Warm air from a cooler's condenser must reach the slots in a robot's rear door, and not mix with the air round the machine. Datum: robot centre on the floor, x right, y rearward, in mm.

- In front: insulation, with its face at y = 242. M4 standoffs end there at (±137.5, 616); they also anchor the door.
- Below: the condenser, 240 x 56 and 0.7 kg, blows upward. Its top is at z = 556, centred on y = 277, with 3.5 mm thread-forming screws at x = ±128.
- Behind: the curved door, which comes off. Its inside is at y = 330 in the middle and 309 at x = ±160 at condenser height; at z = 642, 316 and 293. Slots lie between z = 600 and 632; they are 4 mm wide and stand every 12.5 mm from x = -175 to 175.
- Foam strips 6 mm thick will seal the duct to the door.
- Room: z = 550 to 660. Air up to 50 °C. 100 a year.

One blank of 2 mm aluminium, laser-cut and folded four times, makes the back, both sides, the floor and the roof. No joints are needed, and it carries the condenser as well.

The back is 320 mm wide and runs from z = 556 to 642, so the slots lie wholly within the duct's height. In width they do not: those at x = ±162.5 end on the side foam, and the outermost, at ±175, open to the air round the machine. The door's designer is asked to close these two on the inside, each with 12 x 40 mm of aluminium tape, which laps the slot by 4 mm all round. The floor has a 228 x 48 mm window over the condenser, with a 2.8 mm pilot hole at each end for its screws.

Floor and roof follow the door's curve and stop 2 mm short of it, so the door never strikes their edges. The sides go only 40 mm deep; foam on their outside runs on to the door. To hold that foam, floor and roof are 6 mm wider than the sides at each end.

The bends have a 2 mm inside radius. Each corner is left open for 5 mm, so that neighbouring folds do not tear. This leaves a hole of about 5 x 7 mm at both front corners of the floor and of the roof, where warm air would leak out; aluminium tape closes all four before the side foam goes on, and laps 10 mm onto the back, the side and the floor or roof.

The part in CadQuery (millimetres):

```python
"""Air duct. Folded from one blank; it carries the condenser, and leads its air to the slots in the waist."""

import math
import cadquery as cq

WALL = 3  # formed covers
# half, widest, rear, r_side, r_rear, r_tail
BODY_PLANS = {
    240: (258, -12, 338, 900, 900, 110),
    730: (253, -30, 322, 880, 900, 110),
    1220: (234, -66, 262, 850, 900, 110),
}
STRIP_BACK = 12.5
VENT_PITCH = 12.5
CLEAR = {3: 3.4, 4: 4.5, 5: 5.5, 6: 6.6, 8: 9, 12: 13}
PILOT = 2.8


def both(*points):
    """Each point and its mirror image."""
    return [(side * x, *rest) for x, *rest in points for side in ((1, -1) if x else (1,))]


CELL_BACK = 220
LINER_T = 2
FOAM_T = 20
BACK_OUT = CELL_BACK + LINER_T
DUCT_Z, DUCT_HALF, DUCT_SCREWS = (556, 642), 160, both((11 * VENT_PITCH, 616))  # each screw lies behind a vent slot
DUCT_Y, DUCT_SIDE_Y, DUCT_T, DUCT_BEND = BACK_OUT + FOAM_T, 282, 2, 2
DUCT_CORNER = DUCT_T + DUCT_BEND + 1  # each corner is left open for so much; the aluminium tape that closes it isn't drawn
DUCT_SEAL_T = 6
SHELF_GAP = 2
CONDENSER, CONDENSER_Y, CONDENSER_EAR = (240, 56, 55), 277, 128

UP = (0, 0, 1)
LEFT = (-1, 0, 0)


def body_plan(z):
    """The white body's plan at a height, on the parabola through its three sections."""
    weights = [math.prod((z - b) / (a - b) for b in BODY_PLANS if b != a) for a in BODY_PLANS]
    return tuple(sum(w * size for w, size in zip(weights, sizes)) for sizes in zip(*BODY_PLANS.values()))


def tail_corner(plan):
    """Centre of the +x tail corner, which is tangent to the flank and the rear."""
    half, widest, rear, r_side, r_rear, r_tail = plan
    side, back = cq.Vector(half - r_side, widest), cq.Vector(0, rear - r_rear)
    a, b, span = r_side - r_tail, r_rear - r_tail, back - side
    along = (a * a - b * b + span.Length**2) / (2 * span.Length)
    unit = span.normalized()
    return side + unit * along + cq.Vector(-unit.y, unit.x) * math.sqrt(a * a - along * along)


(low, high), t, r = DUCT_Z, DUCT_T, DUCT_BEND


def duct_shelf(plan, inset, z):
    """A flat part of the duct's floor or roof, which reaches to the door."""
    root, start, wide = DUCT_HALF - DUCT_CORNER, DUCT_Y + DUCT_CORNER, DUCT_HALF + DUCT_SEAL_T
    _, _, rear, _, r_rear, r_tail = plan
    tail, radius = tail_corner(plan), r_tail - inset
    first = math.acos((wide - tail.x) / radius)
    last = math.atan2(tail.y - (rear - r_rear), tail.x)
    edge, middle, join = [
        (tail.x + radius * math.cos(angle), tail.y + radius * math.sin(angle))
        for angle in (first, (first + last) / 2, last)
    ]
    return (
        cq.Workplane("XY", origin=(0, 0, z))
        .moveTo(root, start)
        .lineTo(root, start + 2)
        .lineTo(wide, start + 2)
        .lineTo(*edge)
        .threePointArc(middle, join)
        .threePointArc((0, rear - inset), (-join[0], join[1]))
        .threePointArc((-middle[0], middle[1]), (-edge[0], edge[1]))
        .lineTo(-wide, start + 2)
        .lineTo(-root, start + 2)
        .lineTo(-root, start)
        .close()
        .extrude(t)
    )


def channel(plane, a, b, end, length):
    return (
        cq.Workplane(plane)
        .moveTo(a, end)
        .lineTo(a, DUCT_Y + r + t)
        .tangentArcPoint((a + r + t, DUCT_Y), relative=False)
        .lineTo(b - r - t, DUCT_Y)
        .tangentArcPoint((b, DUCT_Y + r + t), relative=False)
        .lineTo(b, end)
        .lineTo(b - t, end)
        .lineTo(b - t, DUCT_Y + t + r)
        .tangentArcPoint((b - t - r, DUCT_Y + t), relative=False)
        .lineTo(a + t + r, DUCT_Y + t)
        .tangentArcPoint((a + t, DUCT_Y + t + r), relative=False)
        .lineTo(a + t, end)
        .close()
        .extrude(length)
    )


# the heights of the duct's floor and roof, and how deep the door's inside lies there
floor = duct_shelf(body_plan(low), WALL + SHELF_GAP, low)
roof = duct_shelf(body_plan(high), STRIP_BACK + SHELF_GAP, high - t)

window = (
    cq.Workplane("XY", origin=(0, CONDENSER_Y, low))
    .box(CONDENSER[0] - 12, CONDENSER[1] - 8, 2 * t)
    .edges("|Z")
    .fillet(6)
)
pilots = (
    cq.Workplane("XY", origin=(0, 0, low))
    .pushPoints(both((CONDENSER_EAR, CONDENSER_Y)))
    .circle(PILOT / 2)
    .extrude(t)
)
floor = floor.cut(window).cut(pilots)

sides = channel(
    cq.Plane((0, 0, low + DUCT_CORNER), (1, 0, 0), UP),
    -DUCT_HALF, DUCT_HALF, DUCT_SIDE_Y, high - low - 2 * DUCT_CORNER,
)
bends = channel(
    cq.Plane((DUCT_HALF - DUCT_CORNER, 0, 0), UP, LEFT),
    low, high, DUCT_Y + DUCT_CORNER, 2 * (DUCT_HALF - DUCT_CORNER),
)
screws = (
    cq.Workplane("XZ", origin=(0, DUCT_Y, 0))
    .pushPoints(DUCT_SCREWS)
    .circle(CLEAR[4] / 2)
    .extrude(-t)
)

result = sides.union(bends).union(floor).union(roof).cut(screws)
```
